This crosspiece ties the two uprights of a screen leaf together. The same piece is used at the top, in the middle and at the bottom, with a sheet above it, below it or both.

Datum: the axis of the end screws, at mid-length.

- The uprights' seats are 387 mm apart. Ribs on them, 25.6 mm apart, embrace the rail's ends and stop it turning.
- At each end an ST4.2 × 45 tapping screw arrives on the axis and reaches 18.5 mm past the seat; its point takes 3.7 mm of that.
- Gaskets for the sheets lie along the upper and lower faces: shoulders 14 mm from the axis, legs 11 mm deep and 7.6 mm wide, barbs 9.2 mm across that catch 1.4 mm below the shoulders.
- Lifting the screen by the free edge of one leaf puts 5.6 Nm of racking on each joint.
- Splashed with cutting fluid.
- 6,000 a year, for a shop that wants little machining.

With 6,000 to make, the screw fixing belongs in the section, so that the saw is the only machine the rail sees. It is extruded in 6063-T6, cut square to 387 mm and anodised.

The section is an H with a closed box on each side, 25 mm deep to leave 0.6 mm of play between the ribs. In the middle of its 1.6 mm web is a 3.4 mm port, the core size for ST4.2, in a 6 mm boss. The port is open over 60° on its lower side, so it needs no third closed hollow in the die. The screw cuts 18.5 − 3.7 = 14.8 mm of full thread. Racking pulls on it with 5.6 Nm / 14 mm = 400 N.

Above and below the boss, 11 mm is left for the gaskets. The grooves are 9.5 mm wide, with nibs that narrow the mouth to 8 mm and catch the barbs. Other walls are 1.2 mm.

The part in CadQuery (millimetres):

```python
"""Rail."""

import math

import cadquery as cq

LEAF_W = 440
UPRIGHT_W = 28
RIB = 1.5  # the upright's side walls run on past the rails' ends and keep them from turning
RAIL_H = 28
RAIL_D = 25  # between those ribs
WALL = 1.2
EDGE_R = 0.8
TIP_R = 0.4
GROOVE_W = 9.5
MOUTH_W = 8  # between the nibs that hold the gasket
WEB = 1.6  # of the rail
PORT_D = 3.4  # core size for ST4.2
PORT_BOSS = 6
PORT_OPEN = 60  # degrees
SEAT = UPRIGHT_W - RIB  # the face that the rails and gaskets lie on
RAIL_L = LEAF_W - 2 * SEAT

box_w = (RAIL_D - GROOVE_W) / 2
half_l = RAIL_L / 2


def is_tip(edge):
    """Edges at the mouths, and those around the web and its screw port."""
    c = edge.Center()
    at_mouth = abs(c.y) < GROOVE_W and abs(c.z) > (RAIL_H - WALL) / 2
    return at_mouth or abs(c.z) < PORT_BOSS / 2


# H with a box on each side, and a screw port in its web that is open downward.
groove = cq.Workplane("YZ").rect(GROOVE_W, RAIL_H - 2 * WALL).extrude(half_l, both=True)
mouth = cq.Workplane("YZ").rect(MOUTH_W, RAIL_H).extrude(half_l, both=True)
web = cq.Workplane("YZ").rect(GROOVE_W, WEB).extrude(half_l, both=True)
boss = cq.Workplane("YZ").circle(PORT_BOSS / 2).extrude(half_l, both=True)

open_x = math.sin(math.radians(PORT_OPEN / 2))
open_y = -math.cos(math.radians(PORT_OPEN / 2))
port = (
    cq.Workplane("YZ")
    .moveTo(PORT_D / 2 * open_x, PORT_D / 2 * open_y)
    .threePointArc((0, PORT_D / 2), (-PORT_D / 2 * open_x, PORT_D / 2 * open_y))
    .lineTo(-PORT_BOSS * open_x, PORT_BOSS * open_y)
    .lineTo(PORT_BOSS * open_x, PORT_BOSS * open_y)
    .close()
    .extrude(half_l, both=True)
)

boxes = (
    cq.Workplane("YZ")
    .pushPoints([(-(GROOVE_W + box_w) / 2, 0), ((GROOVE_W + box_w) / 2, 0)])
    .rect(box_w - 2 * WALL, RAIL_H - 2 * WALL)
    .extrude(half_l, both=True)
    .edges("|X")
    .fillet(EDGE_R)
)

rail = (
    cq.Workplane("YZ")
    .rect(RAIL_D, RAIL_H)
    .extrude(half_l, both=True)
    .edges("|X")
    .fillet(EDGE_R)
    .cut(groove)
    .cut(mouth)
    .union(web)
    .union(boss)
    .cut(port)
    .edges("|X")
    .filter(is_tip)
    .fillet(TIP_R)
    .cut(boxes)
)

result = rail
```
